Needed 3,000 times a year, this part squeezes a slit aluminium socket on to the carbon tube inside it, at five places along each arm of a drone. The socket is 34 mm across outside, with a 2 mm slit that runs at least 15 mm in from its end, and a pin already stops the tube from turning. At one of the five places the part is also the end stop for a hand-turned sleeve that slides along the socket on a 34.3 mm bore; it must stay tight under vibration outdoors and come off with a hex key.

I make it a one-piece pinch ring, milled from 6061 plate and slit last. One shape serves all five places, which is worth more here than trimming each for its own load.

The ring is 8 mm wide, about half the shortest slit, so it presses where the socket can give. Its wall is 2 mm, thin enough to close with the socket. That makes it 38 mm across, well over the sliding sleeve's 34.3 mm bore, so the sleeve can't pass.

Two ears, 12 mm across together, reach 26 mm from the axis with a 2 mm gap between them. The M3 screw lies 22.2 mm out, about as close to the ring as its head allows. One ear has a clearance hole; the other is tapped through its 5 mm, which is 1.7 screw diameters of thread and saves a loose nut. Medium-strength thread lock keeps the screw from shaking loose, and a hex key still undoes it. A 1.6 mm radius eases the corner where the ears leave the ring, since that corner bends at each tightening.

That radius decides where the screw lies. The ear is flat only from 19.15 mm out, and the 5.5 mm head of the M3 cap screw reaches in to 19.45 mm, so it clears the radius by 0.3 mm. With the screw 1 mm closer in, the head would ride 0.7 mm up the radius and sit crooked. The ears reach 26 mm because their rounded corners end the flat at 25 mm, just beyond the head's outer edge at 24.95 mm.

The part in CadQuery (millimetres):

```python
"""Arm collar. A pinch collar about Z, with its ears toward +X."""

import cadquery as cq

M3 = 3
M3_CLEAR = 3.4
SOCKET_D = 34  # outside of every tube socket
SLIT = 2
COLLAR_W = 8
COLLAR_WALL = 2
EAR_W = 12  # across both ears of a collar
EAR_SCREW = 5.2  # pinch screw, from the collar's bore; its head clears the root radius
EAR_L = 9
EAR_ROOT_R = 1.6

screw_at = [(SOCKET_D / 2 + EAR_SCREW, 0)]

ears = (
    cq.Workplane("XY")
    .box(SOCKET_D / 2 + EAR_L, EAR_W, COLLAR_W, centered=(False, True, True))
    .edges("|Z and >X")
    .fillet(1)
)
bore = cq.Workplane("XY").circle(SOCKET_D / 2).extrude(COLLAR_W / 2, both=True)
slit = cq.Workplane("XY").box(SOCKET_D, SLIT, COLLAR_W, centered=(False, True, True))

collar = (
    cq.Workplane("XY")
    .circle(SOCKET_D / 2 + COLLAR_WALL)
    .extrude(COLLAR_W / 2, both=True)
    .union(ears)
    .edges("|Z")
    .filter(lambda e: e.Center().x < SOCKET_D / 2 + COLLAR_WALL)
    .fillet(EAR_ROOT_R)
    .cut(bore)
    .cut(slit)
    .cut(cq.Workplane("XZ").pushPoints(screw_at).circle(M3_CLEAR / 2).extrude(EAR_W / 2))
    .cut(cq.Workplane("XZ").pushPoints(screw_at).circle(M3 / 2).extrude(-EAR_W / 2))
)

result = collar
```
